- Passes the push and pull of a small air cylinder to a sliding plate that carries a clamp.
- Datum: the piston rod's axis, which is level.
- The rod ends in an M10 thread, 20 mm long, behind a 12 mm shoulder. An 8.4 mm high nut goes on it.
- The aluminium sliding plate lies below, with its top face 6.5 mm under the axis. It is 20 mm thick and has a notch 28 mm wide and 38 mm long, cut right through and open toward the cylinder.
- Force: 483 N pushing, which opens the clamp, and 410 N pulling, which grips, at every layer gripped.
- The lug must sit at the right height without a gauge.
- 1,200 a year, for a dry hall.

The force is small, so the lug can be a flat plate standing across the rod, laser cut from 6061-T6 and welded to the slide.

The thread sets the thickness: 10 mm of lug and 8.4 mm of nut fit on 20 mm. An 11 mm hole takes the thread, and 11.5 mm of metal remain above it.

A tongue 27.7 mm wide drops into the notch with 0.15 mm of play each side and ends flush with the plate's underside. The 50 mm wide body rests on the plate with its shoulders, 6.5 mm below the hole's centre. That sets both height and side position for welding.

The 483 N acts only 6.5 mm above the plate, so it bends the 50 × 10 mm section with 3.1 N m, about 4 MPa. The rod's shoulder bears on a rim just 0.5 mm wide, so the nut must not be pulled hard. But the nut alone carries the grip, the force reverses at every layer, and a lightly pulled nut alone could work loose. So it is fitted with thread lock and tightened to 3 N m: that clamps with about 1.5 kN, three times the cylinder's force, and puts 83 MPa on the rim's 18 mm².

CAD program (build123d, mm):

```python
"""Slide lug. Its tongue stands in the slide plate's notch.

It is drawn lying flat: the piston rod's axis is z, x points down to the slide plate, and the rod's shoulder bears on z = 0.
The nut on the other face is fitted with thread lock and tightened to 3 N m."""

import math
from collections import namedtuple
from build123d import *

X = Vector(1, 0, 0)
Y = Vector(0, 1, 0)
Z = Vector(0, 0, 1)
CLEARANCE = {3: 3.4, 4: 4.5, 5: 5.5, 6: 6.6, 8: 9, 10: 11, 12: 13.5, 16: 17.5, 20: 22, 24: 25}
Ring = namedtuple("Ring", "count pcd size start", defaults=[0])  # a circle of screws
AirCylinder = namedtuple("AirCylinder", "bore stroke square length cap collar rod shoulder thread mount lock", defaults=[0])  # lock: the length of a rod lock before its front cap


def facing(at, out, x=None):
    """A place whose z points along out."""
    return Location(Plane(at, x_dir=x or (Y if abs(Vector(out).normalized().X) > 0.9 else X), z_dir=out))


RAIL_SEAT = (26, 1.5)
CLAMP_CYLINDER = AirCylinder(32, 80, 45, 174, 28, 30, 12, 26, 10, Ring(4, 46, 6, 45))
CARRIAGE = (77.5, 44, 30)
SLIDE_PLATE = 20
LUG_PLATE = 10
LUG_NOTCH = 28
SLIDE_Z = CARRIAGE[2] - RAIL_SEAT[1]
CYLINDER_AT = Vector(-150, -90, 55)


def outline(points, plane=Plane.XY):
    """A face through the corners (x, y) or (x, y, radius)."""
    runs = []
    for before, here, after in zip([points[-1], *points], points, [*points[1:], points[0]]):
        p = Vector(*here[:2])
        if len(here) == 2:
            runs.append([p])
            continue
        a, b = (Vector(*before[:2]) - p).normalized(), (Vector(*after[:2]) - p).normalized()
        half = math.acos(a.dot(b)) / 2
        back = here[2] / math.tan(half)
        runs.append([p + a * back, p + (a + b).normalized() * (here[2] / math.sin(half) - here[2]), p + b * back])
    return joined(runs, plane)


def joined(runs, plane):
    """A face from corners and three-point arcs, with straight lines between them."""
    edges = []
    for run, following in zip(runs, [*runs[1:], runs[0]]):
        if len(run) == 3:
            edges.append(Edge.make_three_point_arc(*run))
        if (run[-1] - following[0]).length > 1e-6:
            edges.append(Edge.make_line(run[-1], following[0]))
    return plane * Face(Wire(edges))


def rod(at, along, d, length):
    return Solid.make_cylinder(d / 2, length, Plane(facing(at, along)))


def spun(profile, place=Location()):
    return place * Solid.revolve(outline(profile, Plane.XZ), 360, Axis.Z)


def cut(*solids):
    add(list(solids), mode=Mode.SUBTRACT, clean=False)


def drill(holes):
    if holes:
        cut(*[rod(h.at, -h.out, h.d, h.depth) if h.kind in ("plain", "tapped") else spun([(0, 0), (h.d / 2, 0), (h.d / 2, h.depth), (0, h.depth + 0.3 * h.d)], facing(h.at, -h.out)) for h in holes])


def plate(face, thickness, holes=(), windows=()):
    """A flat piece on z = 0."""
    with BuildPart() as piece:
        extrude(face, thickness, dir=Z)
        for window in windows:
            extrude(window, thickness, dir=Z, mode=Mode.SUBTRACT)
        drill(holes)
    return piece.part


def disc(d, at=(0, 0)):
    return Face(Wire.make_circle(d / 2, Plane((*tuple(at)[:2], 0))))


shoulder, tongue = CYLINDER_AT.Z - SLIDE_Z - SLIDE_PLATE, LUG_NOTCH / 2 - 0.15
half = [(-17, -25), (shoulder, -25), (shoulder, -tongue), (shoulder + SLIDE_PLATE, -tongue)]

result = plate(outline(half + [(x, -y) for x, y in half[::-1]]), LUG_PLATE, windows=[disc(CLEARANCE[CLAMP_CYLINDER.thread])])
```
